This is one of two folding blades on a quadcopter rotor that turns clockwise seen from above.

- Pivot: a fixed 5 mm steel pin, 21 mm from the rotor's axis. The root fills 4 mm of height between 10 mm washers.
- The hub's flat end stands 7.7 mm from the pivot's centre on the inner side. The blade must swing past it, 90° either way from straight out.
- Lift: the pair gives 11 N at 3,000 rpm in a hover and 24 N at 4,500 rpm.
- Room: nothing beyond 245 mm from the rotor's axis, because the body's corner is there; nothing lower than 6 mm under the root, where the motor stands.
- Pull on the pivot: keep it to about 400 N at full speed.
- Outdoors, with long hours of vibration; blades must match closely in mass.
- 600 a year.

Close mass matching and a thin twisted shape, 600 times a year, justify a mould. PA6 with 30% glass gives the stiffness and a tough root.

The blade is 220 mm long from the pivot, so its tip runs at 241 mm and stays inside the room. The chord is greatest 40 mm out, at 42 mm, and tapers to 18 mm. Thickness falls from about 2.7 to 1.5 mm. This keeps mass near the hub: at 16.5 g with its centre 109 mm from the axis, the pull is 0.0165 × 0.109 × 471² = 400 N. Beside the 5.2 mm hole the eye has 9.8 × 4 mm of section, so that pull gives 10 MPa.

The eye is 15 mm wide and passes the hub's end with 0.2 mm to spare. From it a tapering tongue runs out to 31 mm and leads the load into the thin section. The trailing edge ends in a 0.7 mm land, because a sharp edge wouldn't fill.

The part in build123d (millimetres):

```python
"""Blade CW."""

import math
from build123d import *

SIDES = (1, -1)
ROOT_D, ROOT_T, ROOT_L, ROOT_BORE = 15, 4, 7, 5.2
TONGUE = (31, 8, 2.6, 6)  # its end: span, width, underside, top
AEROFOILS = [  # span, leading edge, trailing edge, their heights, thickness, camber as a share of the chord
    (ROOT_L, 7.3, -7.3, 2.1, 1.5, 2.6, 0),
    (15, 8.6, -11, 3, 0.9, 2.6, 0.008),
    (24, 10.3, -16, 4.1, 0.1, 2.6, 0.018),
    (33, 11.7, -22.5, 5.3, -0.7, 2.6, 0.03),
    (40, 12.4, -29, 6.1, -1.2, 2.6, 0.04),
    (220, 6, -11.7, 6.2, 3.9, 1.4, 0.06),
]
TRAILING_EDGE = 0.7  # a land that fills


def camber_line(row, f):
    """Where a section's middle lies, across the blade and in height, at the share f of its chord."""
    _, lead, trail, lead_z, trail_z, _, camber = row
    return lead + (trail - lead) * f, lead_z + (trail_z - lead_z) * f + camber * (lead - trail) * 4 * f * (1 - f)


def aerofoil(row, hand):
    """One section: its back and its face, each from the leading edge, and the rounded trailing edge."""
    span, *_, thick, _ = row
    curves = []
    for way in SIDES:
        points = []
        for f in (0, 0.03, 0.12, 0.3, 0.55, 0.8, 1):
            y, z = camber_line(row, f)
            half = 1.3 * (thick - 0.4 * TRAILING_EDGE) * math.sqrt(f) * (1 - f) + TRAILING_EDGE / 2 * math.sqrt(f)
            points.append((span, hand * y, z + way * half))
        curves.append(Edge.make_spline(points, parameters=[0, 0.17, 0.35, 0.55, 0.74, 0.89, 1]))
    back, face = curves
    y, z = camber_line(row, 1)
    return Face(Wire([back, Edge.make_three_point_arc(back @ 1, (span, hand * (y - TRAILING_EDGE / 4), z), face @ 1), face]))


def blade_root():
    """The eye and the tongue that runs out onto the blade."""
    span, width, low, high = TONGUE
    with BuildPart() as root:
        with BuildSketch():
            Circle(ROOT_D / 2)
            Rectangle(ROOT_L, ROOT_D, align=(Align.MIN, Align.CENTER))
            Circle(ROOT_BORE / 2, mode=Mode.SUBTRACT)
        extrude(amount=ROOT_T)
        with BuildSketch(Plane.YZ.offset(ROOT_L)):
            Rectangle(ROOT_D, ROOT_T, align=(Align.CENTER, Align.MIN))
        with BuildSketch(Plane.YZ.offset(span)):
            with Locations((0, low)):
                Rectangle(width, high - low, align=(Align.CENTER, Align.MIN))
        loft(ruled=True)
    return root.part


hand = -1

sections = [aerofoil(row, hand) for row in AEROFOILS]
root = blade_root()
with BuildPart() as part:
    loft(sections[:-1])
    loft(sections[-2:], ruled=True)
    add(root)

result = part.part
```
